We need the fitting that takes air from a soft tube into a finger bellows and anchors the bellows' rear end in its block. It runs at +105 and -55 kPa; in suction the bellows pulls it forward with 9.2 N.

Measure from the outer face of the block's rear wall, positive into the block. The wall is 2 mm thick. Its opening is 6.2 mm square, entered from the side past a 0.55 mm catch. The bellows' neck starts at 4.0 mm with an 8.0 mm bore. An inner groove of 8.9 mm runs from 9.5 to 10.5 mm, then tapers back to 8.0 at 13. A crimped ring squeezes the neck between 4.2 and 8.2 mm. The block's front wall begins at 15 mm. Outside, the tube is silicone, 3 mm bore and 6 mm outside. Keep the passage at 1.8 mm or more. Quantity: 150,000 yearly.

One PP moulding does three jobs: tube barb, anchor and bellows spigot.

The anchor is a 6 mm square neck between two 9 mm collars, 2.2 mm apart over the 2 mm wall. The square stops it turning, and the outer collar takes the 9.2 N pull. It slides in from the side and the catch keeps it there.

The spigot is 8.25 mm, so it is 0.25 mm tight in the neck, and it gives the crimped ring something firm to squeeze against. Its ridge of 8.9 mm begins at 10 mm, which leaves 0.5 mm in the groove for scatter in the blown length. From there it tapers to 7.2 mm as a lead-in.

The tube's barb has a 4.1 mm ridge and a 3.5 mm shank, which stretch the bore by 37 and 17%. The mould parts along the axis. A stepped core is drawn from the spigot's end, 5.6 mm wide there and 1.9 at the barb's tip.

The part in CadQuery (millimetres):

```python
"""Inlet nipple. Its spigot is pushed into the bare bellows up to the collar; its square neck then sits between the two collars in the block's rear wall.
X points into the block, from the middle of its length: the rear wall's outer face, from which the brief measures, lies at x = -8.5."""

import cadquery as cq

PLAY = 0.2
INLET_D = 9  # outside of the bellows' neck, and of both collars
BLOCK_L = 17
BLOCK_WALL = 2
NIPPLE_NECK, COLLAR_T = 6, 1.2  # width of the square neck, and thickness of the collar outside the block
SPIGOT_X, SPIGOT_L, SPIGOT_BARB_L, SPIGOT_D, SPIGOT_BARB_D, SPIGOT_TIP_D, SPIGOT_BORE = -4.5, 9, 3, 8.25, 8.9, 7.2, 5.4
RIDGE_X = SPIGOT_X + SPIGOT_L - SPIGOT_BARB_L
BARB_L = 5.5
BARB_D = 4.1
BARB_SHANK_D = 3.5
BARB_TIP_D = 2.8
BARB_BORE = 2.1
BARB = [(0, BARB_SHANK_D / 2), (BARB_L / 2, BARB_SHANK_D / 2), (BARB_L / 2, BARB_D / 2), (BARB_L, BARB_TIP_D / 2)]


def make_turned(profile):
    """A solid of revolution about X from (x, radius), closed on the axis at both ends."""
    points = [(profile[0][0], 0), *profile, (profile[-1][0], 0)]
    return cq.Workplane("XY").polyline(points).close().revolve(360, (0, 0, 0), (1, 0, 0))


def nipple_bore():
    """From the barb to the end of the spigot."""
    wall = -BLOCK_L / 2
    return [(wall - COLLAR_T - BARB_L, BARB_BORE / 2 - 0.1), (wall - COLLAR_T + 0.8, BARB_BORE / 2), (wall + 0.8, 1.7), (wall + BLOCK_WALL + 0.8, 1.75),
            (SPIGOT_X - 0.6, SPIGOT_BORE / 2), (SPIGOT_X + SPIGOT_L, SPIGOT_BORE / 2 + 0.1)]


wall, body = -BLOCK_L / 2, INLET_D / 2
outside = make_turned([*((wall - COLLAR_T - x, r) for x, r in BARB[::-1]), (wall - COLLAR_T, body), (wall, body), (wall, NIPPLE_NECK / 2 - 0.2),
                       (wall + BLOCK_WALL + PLAY, NIPPLE_NECK / 2 - 0.2), (wall + BLOCK_WALL + PLAY, body), (SPIGOT_X, body), (SPIGOT_X, SPIGOT_D / 2),
                       (RIDGE_X, SPIGOT_D / 2), (RIDGE_X, SPIGOT_BARB_D / 2), (SPIGOT_X + SPIGOT_L, SPIGOT_TIP_D / 2)])
bore = make_turned(nipple_bore())
neck = cq.Workplane("XY", origin=(wall, 0, 0)).box(BLOCK_WALL + PLAY, NIPPLE_NECK, NIPPLE_NECK, centered=(False, True, True))

result = outside.union(neck).cut(bore)
```
